An operator with wet hands sets a valve's pressure with this part. It also covers the spring stack below it. Heights are from the underside of its brass insert, at the highest setting.

- Insert: 14 mm across, 10 mm high, with a groove 12.5 mm across and 2 mm wide at mid-height. Its underside must run on a washer that the knob itself doesn't touch. The insert's thread, M8 x 1, goes right through and turns on the valve's stem, which ends level with the insert's top.
- Springs and their plates: 25.4 mm across, down to -48.4 mm.
- Valve body: a round column, 27.5 mm across, tops out at -56.4 mm. Bosses outside it rise to -58.4 mm.
- The knob drops 2.5 mm towards the body whenever the valve unloads, and rises 4.6 mm when backed off. The springs must stay covered.
- Torque: up to 4 N·m in use, 8 N·m if forced.
- Outdoor use, splashes.

Volume: 20,000 a year.

A tall skirt with a built-in thread suits injection moulding over the insert, in PA6-GF30.

The knob is 67 mm high and its mouth lies at -55.3 mm. Backed off, it still reaches past the lowest spring plate; with the valve unloaded, it clears the bosses by 0.6 mm. The column then enters the mouth slightly, so the inside flares to 30.4 mm there.

Eight ribs give the grip and run along the mould's pull. A 3 mm band, 36.6 mm across, joins them at the mouth. At that radius 4 N·m takes about 220 N of hand force. The skirt's wall is about 1.8 mm, and the outside narrows towards the top as draft.

An 18 mm boss holds the insert in 2 mm of plastic. The brass stands 0.5 mm proud, so only it touches the washer.

The model, in CadQuery:

```python
"""Knob, drawn with its mouth at z = 0 and its top upward; the insert's underside is at z = 55.3.

NECK_TOP and the names that end in _Z are heights in the whole valve.
"""

from math import hypot

import cadquery as cq

BREAK = 0.3
NECK_TOP = 89
DISCS = 20
DISC_SET = 1.82  # of 2.05 free; the stroke takes a disc from 42 to 65% of flat, and from 740 to 1200 MPa
SHIM_T = 1
PLATE_T = 2
GUIDE_CUP = 6
GUIDE_FLOOR = 1.5
THRUST_T = 1.5
NEST = 0.7
GUIDE_H = GUIDE_CUP + GUIDE_FLOOR + NEST
PACK_Z = NECK_TOP + PLATE_T
GUIDE_Z = PACK_Z + DISCS * DISC_SET + SHIM_T
THRUST_Z = GUIDE_Z + GUIDE_H - NEST
INSERT_Z, INSERT_L = THRUST_Z + THRUST_T, 10  # 5.4 of it is still engaged when the discs are slack
KNOB_H = 67
KNOB_HOLE_D = 9
KNOB_BAND = 3
KNOB_CORE = [(16.4, 0), (14.7, 60.5), (9, KNOB_H)]  # radius, height
KNOB_RIBS = [(18.3, 0), (16.7, 62), (11.8, KNOB_H)]
GRIPS, GRIP_W, GRIP_DRAFT = 8, 5.4, 0.55
KNOB_WALL, KNOB_CAP, KNOB_BOSS_D, KNOB_ROOT = 1.8, 1.7, 18, 0.6
KNOB_FLARE = 0.6  # the mouth clears the forged column at full stroke
INSERT_D, INSERT_PROUD = 14, 0.5
INSERT_GROOVE_D, INSERT_GROOVE = 12.5, 2
KNOB_Z = INSERT_Z + INSERT_L + KNOB_CAP - KNOB_H


def turned(outline):
    """Revolves an outline of (radius, height), closed along the axis, about z."""
    points = [(0, outline[0][1]), *outline, (0, outline[-1][1])]
    return cq.Workplane("XZ").polyline(points).close().revolve()


def make_knob_insert():
    """Knurled where the plastic grips it, but drawn plain"""
    insert = cq.Workplane().circle(INSERT_D / 2).extrude(INSERT_L).edges("%CIRCLE").chamfer(BREAK)
    groove = (
        cq.Workplane(origin=(0, 0, (INSERT_L - INSERT_GROOVE) / 2))
        .circle(INSERT_D)
        .circle(INSERT_GROOVE_D / 2)
        .extrude(INSERT_GROOVE)
    )
    return insert.cut(groove)


def knob_hollow():
    """The room inside the knob, round the insert's boss."""
    (mouth, _), (waist, shoulder), _ = KNOB_CORE
    hub, foot, roof = KNOB_BOSS_D / 2, INSERT_Z + INSERT_PROUD - KNOB_Z, shoulder + 2.5
    section = (
        cq.Sketch()
        .polygon([
            (0, 0),
            (mouth - KNOB_WALL + KNOB_FLARE, 0),
            (mouth - KNOB_WALL, KNOB_BAND),
            (waist - KNOB_WALL, shoulder - 1),
            (hub + 1.3, roof),
            (hub, roof),
            (hub - BREAK, foot),
            (0, foot),
            (0, 0),
        ])
        .vertices("not(<X or <Y)")
        .fillet(KNOB_ROOT)
    )
    return cq.Workplane("XZ").placeSketch(section).revolve()


def at_root(edge):
    """Whether the edge is one where the core meets a rib or the band."""
    (mouth, _), (waist, shoulder), (top, _) = KNOB_CORE
    z = edge.Center().z
    if not KNOB_BAND - 1 < z < KNOB_H - 1 or abs(z - shoulder) < BREAK:
        return False

    def on_core(p):
        lower = mouth + (waist - mouth) * p.z / shoulder
        upper = waist + (top - waist) * (p.z - shoulder) / (KNOB_H - shoulder)
        return abs(hypot(p.x, p.y) - min(lower, upper)) < 0.01

    return on_core(edge.startPoint()) and on_core(edge.endPoint())


# grip ribs
ribs = (
    cq.Workplane()
    .polarArray(KNOB_CORE[1][0], 0, 360, GRIPS)
    .rect(KNOB_CORE[1][0], GRIP_W)
    .extrude(KNOB_H, taper=GRIP_DRAFT)
)
# band round the mouth
band = cq.Workplane().circle(KNOB_RIBS[0][0] + 1).extrude(KNOB_BAND)

knob = (
    ribs.union(band)
    .intersect(turned(KNOB_RIBS))
    .union(turned(KNOB_CORE))
    .edges()
    .filter(at_root)
    .fillet(KNOB_ROOT)
)
knob = knob.cut(knob_hollow())

seat = make_knob_insert().union(cq.Workplane().circle(INSERT_GROOVE_D / 2).extrude(INSERT_L))
knob = knob.cut(seat.translate((0, 0, INSERT_Z - KNOB_Z)))

hole = cq.Workplane(origin=(0, 0, KNOB_H)).circle(KNOB_HOLE_D / 2).extrude(-KNOB_CAP)
result = knob.cut(hole)
```
